Four rotor arms of a racing quadcopter meet at the frame's centre, and this part holds them up against the main plate from below. From that centre, each arm runs 43° off the fore-and-aft line and has M3 bolts at 11 and 36 mm. The bolts enter from below; an M3 × 8 at the inner place must reach a nut whose thread starts 4.1 mm above this part's top face and ends 7 mm above it.

Full thrust pulls each inner bolt down with 29 N. A 35 × 28 mm battery pad, 3 mm thick and with a 6.2 mm hole for each inner bolt head, is stuck underneath, centred, and a 20 mm strap passes each side at 19 mm from the centreline. The craft lands on grass and dust. We need 200 a year.

A flat part with eight bolt places suits routing from 2 mm phenolic laminate, which also insulates.

Lobes of 5.8 mm radius surround the outer bolts and support each arm out to 41.8 mm. Between them the outline is hollowed to save mass. At the sides it draws in to 18.3 mm from the centreline, so the strap passes without bearing on an edge. Lengthwise, its middle is 36 mm, just enough to back the battery pad.

The inner bolt heads sit in 6.2 mm counterbores, 0.5 mm deep. An M3 × 8 then reaches 6.5 mm above the top face: 2.4 mm into the nut's thread, against 1.9 mm from a flat face. It still ends 0.5 mm short of the nut's far side. The 1.5 mm left under each head carries 29 N easily. The outer bolts have plain 3.2 mm holes. Every counterbore opens downward, so one setting is enough. A 6 mm hole lies at the centre.

The part in CadQuery (millimetres):

```python
"""Clamp plate."""

import math
import cadquery as cq

ARM_ANGLE = 43  # off the nose: a slightly stretched X
M3_CLEAR = 3.2
CLAMP_T = 2
HEAD_BORE, ROOT_SINK = 6.2, 0.5  # so sunk, the four inner bolts take 2.4 of thread and end 0.5 short of the nut's far side
OUTER_BOLT = 36  # along the arm
INNER_BOLT = 11  # along the arm
ROOT_W = 12
CENTRE_HOLE = 6
CORNERS = [(-1, -1), (1, -1), (1, 1), (-1, 1)]  # rotors 1 to 4: rear right, front right, front left, rear left


def polar(r, angle):
    return (r * math.cos(math.radians(angle)), r * math.sin(math.radians(angle)))


def four(point):
    return [(a * point[0], b * point[1]) for a, b in CORNERS]


def both_sides(discs):
    """The left half of an outline, from nose to tail, and its mirror image."""
    return discs + [(x, -y, r) for x, y, r in reversed(discs) if y]


def belt(discs):
    """An outline that runs anticlockwise round discs (x, y, radius) and straight between them; a negative radius is a hollow."""
    runs = []
    for (x0, y0, r0), (x1, y1, r1) in zip(discs, discs[1:] + discs[:1]):
        way = math.atan2(y1 - y0, x1 - x0) + math.asin((r0 - r1) / math.hypot(x1 - x0, y1 - y0))
        out_x, out_y = math.sin(way), -math.cos(way)
        runs.append(((x0 + out_x * r0, y0 + out_y * r0), (x1 + out_x * r1, y1 + out_y * r1)))
    outline = cq.Workplane("XY").moveTo(*runs[0][0])
    for (_, end), (following, _) in zip(runs, runs[1:] + runs[:1]):
        outline = outline.lineTo(*end).tangentArcPoint(following, relative=False)
    return outline.close()


OUTER_BOLTS, INNER_BOLTS = four(polar(OUTER_BOLT, ARM_ANGLE)), four(polar(INNER_BOLT, ARM_ANGLE))

x, y = polar(OUTER_BOLT, ARM_ANGLE)
lobe = ROOT_W / 2 - 0.2
plate = (
    belt(both_sides([
        (31, 5, -13), (x, y, lobe), (7.5, 32.3, -14),
        (-7.5, 32.3, -14), (-x, y, lobe), (-31, 5, -13),
    ]))
    .extrude(CLAMP_T)
    .faces(">Z").workplane(origin=(0, 0, 0))
    .hole(CENTRE_HOLE)
    .pushPoints(OUTER_BOLTS)
    .hole(M3_CLEAR)
    .faces("<Z").workplane(origin=(0, 0, 0))
    .pushPoints(INNER_BOLTS)
    .cboreHole(M3_CLEAR, HEAD_BORE, ROOT_SINK)
)

result = plate
```
